Mounting plate for a vehicle's electrics, behind its front door. Datum: y from the centre line, z from the floor.

- Two uprights: M6 at y = ±255, z = 400 and 810.
- Free height 354 to 850; 15 mm power cables pass at y = ±284.
- M5 devices: controllers (y = -160, 0, 160, z = 455; holes 136 × 110); contactors (-207, -145, -83, z = 652; ±38 upright); converter (32, 652; ±46 upright); driver (243, 652; ±58 upright); computer (-125, 780; ±98 across); rail (115, 780; ±107 across); fuses (-158, 718; ±38 across) and (252, 520; ±38 upright).
- M5 guards: (±250, 435), (-250, 652), (-42, 652). Cable trays: y = ±85, ±189, z = 828.
- Board: 4.2 holes, 120 × 90 about (145, 652).
- From behind: motor cables at z = 570, y = -33 to 48 and 134 to 208; signals at z = 718, y = 24 to 130; two 15 mm cables at y = -222 and -160, z = 555.
- The controllers need cooling. Devices are fitted from the front only, the trays from behind. 45 a year.

The devices are fitted from the front, so nuts behind the plate are out and the plate must hold the threads. At 6.35 mm an M5 thread gets 1.27 diameters, and 38 tapped holes replace as many nuts. The same thickness carries the controllers' heat sideways into the plate, which thin sheet would do poorly.

The plate is 540 wide and 465 high, from 375 to 840. That leaves 6.5 to the power cables at each side and 10 of the free height at the top. Four 6.6 mm holes take the M6 screws to the uprights.

Motor cables come through two slots of 120 × 40 between the controllers and the row above. Signal leads get one slot of 160 × 22 at 718. The two thick cables have their own 32 mm holes, with room for grommets. All slots have 8 mm corners.

It is a flat part in mild steel: laser-cut, drilled and tapped, then zinc plated, not painted, so that devices sit on bare metal.

The model, in build123d:

```python
"""Panel."""

from functools import cache
from math import cos, radians, sin
from build123d import *

T6 = 6.35
CLEAR = {3: 3.4, 4: 4.5, 5: 5.5, 6: 6.6, 8: 9, 10: 11, 16: 17.5}


def both(points):
    """The points and their mirror images across the first axis."""
    return [(u, side * v) for u, v in points for side in (-1, 1)]


def grid(us, vs):
    return [(u, v) for u in us for v in vs]


def ring(d, count, start=0, at=(0, 0)):
    return [(at[0] + d / 2 * cos(radians(start + 360 * k / count)), at[1] + d / 2 * sin(radians(start + 360 * k / count))) for k in range(count)]


def pattern(places, points):
    return [p for place in places for p in moved(points, place)]


def moved(points, at):
    return [(u + at[0], v + at[1]) for u, v in points]


POST_WAY = 32
PANEL_HALF = 270
PANEL_Z = 375
PANEL_TOP = 840
UPRIGHT = 30
PANEL_SCREWS = grid([-PANEL_HALF + UPRIGHT / 2, PANEL_HALF - UPRIGHT / 2], [400, 810])
CONTROLLERS, CONTROLLER_SCREWS = grid([-160, 0, 160], [455]), grid([-68, 68], [-55, 55])
FEED_Y = 68
DEVICE_Z = 652
POLE = 15
CONTACTOR_PITCH = 62
CONTACTORS = grid([-FEED_Y - POLE - k * CONTACTOR_PITCH for k in (2, 1, 0)], [DEVICE_Z])  # the charge contactor, and the two main ones in series
POLES = pattern(CONTACTORS, grid([-POLE, POLE], [0]))  # the contactors' terminals; the two 15 mm cables come through below the first and the third
CONVERTER, BOARD, ARM_DRIVER, COMPUTER, CONTROL_FUSE, ARM_FUSE = (32, DEVICE_Z), (145, DEVICE_Z), (243, DEVICE_Z), (-125, 780), (-158, 718), (252, 520)
CONTACTOR_SCREWS = both([(0, 38)])
CONVERTER_SCREWS = both([(0, 46)])
COMPUTER_SCREWS = grid([-98, 98], [0])
DRIVER_SCREWS, BRANCH_REACH = both([(0, 58)]), 38
BOARD_HOLES = grid([-60, 60], [-45, 45])
DIN_RAIL = (115, 780)
DIN_SCREWS = grid([-107, 107], [0])
LOW_SLOT, HIGH_SLOT, POWER_WAY_Z = 570, 718, 555
MOTOR_WAY, MOTOR_WAYS, SIGNAL_WAY, POWER_WAYS = (120, 40), grid([8, 168], [LOW_SLOT]), (160, 22), [(POLES[k][0], POWER_WAY_Z) for k in (0, 2)]
BUS_GUARD_SCREWS = grid([-250, 250], [435])
POLE_GUARD_SCREWS = grid([-250, -42], [DEVICE_Z])
TRAY_Y = 137
TRAY_SCREWS = [(-52, 828), (52, 828)]


def profile(points, on=Plane.XY):
    """A closed outline; a third number rounds that corner."""
    with BuildSketch(on, mode=Mode.PRIVATE) as sketch:
        with BuildLine():
            Polyline(*(p[:2] for p in points), close=True)
        make_face()
        for u, v, r in (p for p in points if len(p) > 2):
            fillet(sketch.vertices().sort_by_distance((u, v, 0))[0], r)
    return sketch.sketch


def rectangle(u0, u1, v0, v1, r=0):
    return [(u, v, r) if r else (u, v) for u, v in ((u0, v0), (u1, v0), (u1, v1), (u0, v1))]


def centred(width, height, r=0, at=(0, 0)):
    return rectangle(at[0] - width / 2, at[0] + width / 2, at[1] - height / 2, at[1] + height / 2, r)


def slab(points, z0, z1, on=Plane.XY, mode=Mode.ADD):
    extrude(profile(points, on.offset(z0)), z1 - z0, dir=on.z_dir, mode=mode)


def pocket(points, z0, z1, on=Plane.XY):
    slab(points, z0, z1, on, Mode.SUBTRACT)


def bosses(d, points, z0, z1, on=Plane.XY, mode=Mode.ADD):
    with Locations(*(on.location * Pos(u, v, (z0 + z1) / 2) for u, v in points)):
        Cylinder(d / 2, abs(z1 - z0), mode=mode)


def holes(d, points, z0, z1, on=Plane.XY):
    bosses(d, points, z0, z1, on, Mode.SUBTRACT)


TRAY_HOLES = pattern(grid([-TRAY_Y, TRAY_Y], [0]), TRAY_SCREWS)
CONTROLLER_HOLES = pattern(CONTROLLERS, CONTROLLER_SCREWS)
DEVICE_HOLES = (pattern(CONTACTORS, CONTACTOR_SCREWS) + moved(CONVERTER_SCREWS, CONVERTER) + moved(COMPUTER_SCREWS, COMPUTER) + moved(DRIVER_SCREWS, ARM_DRIVER)
                + moved(ring(2 * BRANCH_REACH, 2), CONTROL_FUSE) + moved(ring(2 * BRANCH_REACH, 2, 90), ARM_FUSE))
GUARD_HOLES = BUS_GUARD_SCREWS + POLE_GUARD_SCREWS


@cache
def make_panel():
    """Thick enough for its threads, and to spread the controllers' heat. Drawn flat: x and y here are the brief's y and z, and z = 0 is the rear face."""
    with BuildPart() as part:
        slab(rectangle(-PANEL_HALF, PANEL_HALF, PANEL_Z, PANEL_TOP, 8), 0, T6)
        for size, at in [(MOTOR_WAY, at) for at in MOTOR_WAYS] + [(SIGNAL_WAY, (85, HIGH_SLOT))]:
            pocket(centred(*size, 8, at), 0, T6)
        holes(POST_WAY, POWER_WAYS, 0, T6)
        holes(CLEAR[6], PANEL_SCREWS, 0, T6)
        holes(5, CONTROLLER_HOLES + DEVICE_HOLES + GUARD_HOLES + TRAY_HOLES + moved(DIN_SCREWS, DIN_RAIL), 0, T6)
        holes(4.2, moved(BOARD_HOLES, BOARD), 0, T6)
    return part.part


result = make_panel()
```
